Forty-eight of these are needed a year, four to a car. Each joins a differential's output shaft to a universal joint. From the joint's centre, going inboard, the 5 mm output shaft ends at 6 mm and has a 2 mm cross hole at 9 mm. The gearbox has a 13.6 mm bore that begins at 11.8 mm, with a turning bearing journal at 13 mm. On the other side a 10.9 mm ball on a 4.95 mm shaft sits in the joint, held by a 2 mm cross pin, 14 mm long, that turns in this part as the joint swings. The swing is up to 19° each way, the torque 1.3 N m and the speed 3,300 rpm, in some dust. It must come off with a hexagon key.

The cross pin rocks in two thin walls under load, so wear decides the material: steel C45, hardened after machining. The walls are 1.5 mm, from an 11 mm bore to a 14 mm outside that matches the pin's length. At 1.3 N m each wall takes about 1,300/12.5 = 104 N.

The mouth stands 2.8 mm past the joint's centre, which leaves 1.75 mm of steel beyond the pin hole and still lets the shaft swing about 41°. Pin holes are 2.1 mm, wide enough for what the quench moves.

Behind the cup a 10 mm hub enters the gearbox bore and stops at 12.6 mm, 0.4 mm short of the journal. One hub wall is tapped M3 and the other reamed 2.03 mm, for a screw pin through the output shaft. The cup is turned in two set-ups, and its 5.02 mm shaft bore is ground after hardening.

The model, in build123d:

```python
"""Drive cup."""

from functools import cache
from math import radians, sin, tan
from build123d import *

SHAFT_D = 5
PIN_D = 2
CROSS_HOLE = PIN_D + 0.03
LOOSE_HOLE = PIN_D + 0.1
INNER_JOINT_Y, OUTPUT_PIN_Y = 30, 21
CUP_D, CUP_BORE, CUP_MOUTH, CUP_FLOOR, CUP_BACK, CUP_HUB_D, CUP_HUB_L = 14, 11, 2.8, 5.5, 7, 10, 12.6
CUT = Mode.SUBTRACT
HERE = Location()


def outline(plane, points, radius=0):
    """A face through corners (a, b) or (a, b, radius)."""
    spots, ends, edges = [Vector(p[:2]) for p in points], [], []
    for k, p in enumerate(spots):
        r = points[k][2] if len(points[k]) > 2 else radius
        back, ahead = (spots[k - 1] - p).normalized(), (spots[(k + 1) % len(spots)] - p).normalized()
        half = radians(back.get_angle(ahead)) / 2
        run = r / tan(half)
        ends.append((p + back * run, p + (back + ahead).normalized() * (r / sin(half) - r), p + ahead * run) if r else (p,))
    for before, corner in zip(ends[-1:] + ends, ends):
        edges.append(Edge.make_line(before[-1], corner[0]))
        if len(corner) > 1:
            edges.append(Edge.make_three_point_arc(*corner))
    return plane * Face(Wire(edges))


def aim(point, way):
    """A place whose z axis points that way."""
    return Plane(point, z_dir=Vector(*map(float, way))).location


def boss(axis, centre, span, d, mode=Mode.ADD, at=HERE):
    """A round boss along an axis, centred in the other two coordinates; a list of centres gives a pattern."""
    k, (low, high) = "xyz".index(axis), sorted(span)
    with Locations(*[at * aim((*c[:k], low, *c[k:]), [axis == a for a in "xyz"]) for c in (centre if isinstance(centre, list) else [centre])]):
        Cylinder(d / 2, high - low, align=(Align.CENTER, Align.CENTER, Align.MIN), mode=mode)


def bore(axis, centre, span, d, at=HERE):
    boss(axis, centre, span, d, CUT, at)


def turned(profile, axis="z", mode=Mode.ADD, at=HERE):
    """A closed profile of (diameter, place along the axis), revolved."""
    frame = at * {"x": Rot(0, 90, 0), "y": Rot(-90, 0, 0), "z": HERE}[axis]
    section = outline(Plane(frame * Plane.XZ.location), [(p[0] / 2, *p[1:]) for p in profile])
    revolve(section, Axis(frame.position, Plane(frame).z_dir), mode=mode)


def about(half, middle=0):
    return middle - half, middle + half


CUP_INSIDE = [(CUP_BORE, CUP_FLOOR), (CUP_BORE, -CUP_MOUTH + 0.3), (CUP_BORE + 0.6, -CUP_MOUTH)]
CUP_OUTSIDE = [(CUP_D - 0.6, -CUP_MOUTH), (CUP_D, -CUP_MOUTH + 0.3), (CUP_D, CUP_BACK - 0.5), (CUP_D - 1, CUP_BACK)]
DRIVE_CUP = [*CUP_OUTSIDE, (CUP_HUB_D, CUP_BACK), (CUP_HUB_D, CUP_HUB_L - 0.3), (CUP_HUB_D - 0.6, CUP_HUB_L)]


def screw_pin_hole(z, across, turn=0):
    """Tapped M3 in the wall toward +x, and reamed in the other."""
    bore("x", (0, z), (0, across), 3, Rot(0, 0, turn))
    bore("x", (0, z), (-across, 0), CROSS_HOLE, Rot(0, 0, turn))


@cache
def make_drive_cup():
    with BuildPart() as cup:
        turned([(SHAFT_D + 0.02, CUP_FLOOR), *CUP_INSIDE, *DRIVE_CUP, (SHAFT_D + 0.02, CUP_HUB_L)])
        bore("x", (0, 0), about(CUP_D), LOOSE_HOLE)
        screw_pin_hole(INNER_JOINT_Y - OUTPUT_PIN_Y, CUP_HUB_D, 90)
    return cup.part


result = make_drive_cup()
```
